Two satellite antennas stand on posts on the deck of a field robot. Please design the anchor under the deck for one post; with two per robot we need 40 a year.

Take the post's axis as datum, with z = 0 at the underside of the 2 mm aluminium deck sheet. The post is 22 in diameter and stands on top of the sheet. An M10 stud comes down from it on the axis, through a clearance hole, and ends at z = -12.

The nearest structure is a steel tube, 40 x 40 with wall 3 and corner radius 6, running fore and aft. Its vertical inner face is 20 from the axis and its top is at z = -2. Between tube and deck lies the 2 mm flange of a side panel, whose edge is 24 from the axis.

The sheet must not carry the post. A branch or a hand may pull with 150 N at 140 above the deck, from any side. The place is damp but sheltered.

The pull makes 150 N x 0.14 m = 21 N m at the deck, too much to leave to a 2 mm sheet. The anchor must therefore reach the tube and give the stud a full thread.

I use a plain block, 40 x 40 x 12, laser cut from S235 plate and welded along one edge to the tube's inner face. S235 welds readily to the tube. Its top lies at z = 0, so the post clamps the sheet flat between itself and the block.

The M10 thread goes right through the middle, 20 from the tube. Twelve millimetres give 1.2 diameters of engagement, and no nut has to be held under the deck.

The upper weld fills the tube's rounded corner and is dressed flush with the tube's top, since the panel's flange starts only 4 from the block. Beside it the block's section is 40 x 12: 21,000 / 960 = 22 MPa. Corners have a radius of 2. The block is coated together with the frame.

The part in CadQuery (millimetres):

```python
"""Antenna tab. Here z = 0 is its underside, which lies at z = -12 in the brief."""

import cadquery as cq

ANTENNA_TAB = (40, 40, 12)

result = (
    cq.Workplane("XY")
    .box(*ANTENNA_TAB, centered=(True, True, False))
    .edges("|Z")
    .fillet(2)
    .faces(">Z")
    .workplane(origin=(0, 0, 0))
    .hole(10)
)
```
